A gloved hand turns this ring to set a brace's ratchet to forward, locked or reverse. It does so by pressing in one of two sprung pawl tails, or neither. 4,000 a year.

Datum: the shoulder where the housing's neck begins, on the neck's axis.
- Neck: 16.92 mm in diameter. A fixed collar, 20.5 mm across, starts 21.3 mm from the datum.
- Pawl tails: on opposite sides of the neck, 9 mm wide with flat tops, centred at 6.3 mm and ending at 8.3 mm. A free tail's top is 11.7 mm from the axis. Pressed to 9.5 mm, its pawl is out of the teeth.
- A pressed tail pushes back with about 12 N.
- Stop pin: 2.5 mm in diameter, at 11.6 mm, reaching 10.2 mm from the axis, a quarter turn from the tails.
- Settings: 90 degrees apart, and each must stay put.
- Damp, sawdust, a little oil.

All the work is done by a pocket open at one end, so a cutter reaches it from there. It is 9.5 mm deep and 12.75 mm in radius, which leaves a free tail alone at either end of the travel. On one side the wall comes in to 9.9 mm and forms the cam.

The cam's middle is flattened. As a tail's edge passes it, the tail is pressed to 8.8 mm. Once both edges settle, it rises to 9.5 mm. That 0.7 mm drop holds the setting.

Opposite the cam, a half-turn recess runs on to 13.3 mm deep. Its ends meet the stop pin 180 degrees apart. The last 7.7 mm of the 17 mm bore runs all round on the neck.

The grip is 28.5 mm across with a diamond knurl for gloves, then coves down to 22.5 mm. The ring is 21 mm long, turned from 11SMnPb30 and nickel plated. It is soft under the tails, so wear there needs watching.

The part in CadQuery (millimetres):

```python
"""Cam ring."""

from math import pi, radians, tan
import cadquery as cq

KNURL_PITCH, KNURL_HELIX, KNURL_DEPTH, KNURL_ROOT = 1.8, 35, 0.35, 0.1  # diamond knurl
NECK_D = 17
STOP_D = 2.5
RING_D = 28.5
RING_L = 21
RING_GRIP_L, RING_COVE_L, RING_TAIL_D, RING_KNURL = 14.7, 3.5, 22.5, (1.3, 13.9)
POCKET_D, POCKET_L, CAM_R, CAM_OFFSET, CAM_BLEND = 25.5, 9.5, 14.4, 4, 4.5
DETENT_R, DETENT_OFFSET = 26, 16.1  # the cam's flattened middle, on which a pawl's tail settles with both edges
STOP_RECESS_L = 13.3
STOP_BLEND = 2.5


def outline(*corners):
    """A face through corners (x, y); a third number rounds that corner."""
    points = [c[:2] for c in corners]
    sketch = cq.Sketch().polygon(points + points[:1])
    for x, y, radius in (c for c in corners if len(c) == 3):
        sketch = sketch.reset().vertices(cq.selectors.NearestToPointSelector((x, y, 0))).fillet(radius)
    return sketch.reset()


def diamond_knurl(part, d, start, end):
    """Sinks a band of the part to the knurl's root, and stands rows of diamonds on it."""
    count, root = round(pi * d / KNURL_PITCH), d / 2 - KNURL_DEPTH
    rows = round(2 * (end - start) * tan(radians(KNURL_HELIX)) / KNURL_PITCH)
    wide, long = pi * root / count, (end - start) / rows
    fill = 1 - KNURL_ROOT / wide

    def rhombus(size):
        return [(-wide * size, 0), (0, -long * size), (wide * size, 0), (0, long * size)]

    bottom, top = root - 0.03, d / 2 - 0.02
    diamond = (
        cq.Workplane("YZ", origin=(bottom, 0, 0))
        .polyline(rhombus(fill)).close()
        .workplane(offset=top - bottom)
        .polyline(rhombus(fill - KNURL_DEPTH / wide)).close()
        .loft(ruled=True)
        .val()
    )
    diamonds = [
        diamond.moved(cq.Location((0, 0, start + row * long), (0, 0, 1), (90 + 180 * row + 360 * i) / count))
        for row in range(rows + 1)
        for i in range(count)
    ]
    band = cq.Workplane("XY", origin=(0, 0, start)).circle(d).circle(root).extrude(end - start)
    return part.cut(band).union(cq.Compound.makeCompound(diamonds))


def cam_pocket():
    """The eccentric side presses one pawl's tail in; past its high point the ring drops into its setting."""
    return (
        cq.Sketch()
        .circle(POCKET_D / 2 - CAM_BLEND)
        .push([(CAM_OFFSET, 0)]).circle(CAM_R - CAM_BLEND, mode="i")
        .push([(DETENT_OFFSET, 0)]).circle(DETENT_R - CAM_BLEND, mode="i")
        .reset().clean()
        .wires().offset(CAM_BLEND)
        .reset().clean()
    )


def stop_recess():
    """Half a turn of room for the stop pin."""
    return (
        cq.Sketch()
        .circle(POCKET_D / 2 - STOP_BLEND)
        .push([(STOP_BLEND - STOP_D / 2 + POCKET_D / 2, 0)]).rect(POCKET_D, 2 * POCKET_D, mode="i")
        .reset().clean()
        .wires().offset(STOP_BLEND)
        .reset().clean()
    )


def ring_blank():
    profile = outline((NECK_D / 2, 0), (RING_D / 2, 0, 0.5), (RING_D / 2, RING_GRIP_L, 0.5), (RING_TAIL_D / 2, RING_GRIP_L + RING_COVE_L, 4),
                      (RING_TAIL_D / 2, RING_L, 0.8), (NECK_D / 2, RING_L))
    return cq.Workplane("XZ").placeSketch(profile).revolve(360, (0, 0, 0), (0, 1, 0))


ring = (
    ring_blank()
    .cut(cq.Workplane("XY").placeSketch(cam_pocket()).extrude(POCKET_L))
    .cut(cq.Workplane("XY").placeSketch(stop_recess()).extrude(STOP_RECESS_L))
)

result = diamond_knurl(ring, RING_D, *RING_KNURL)
```
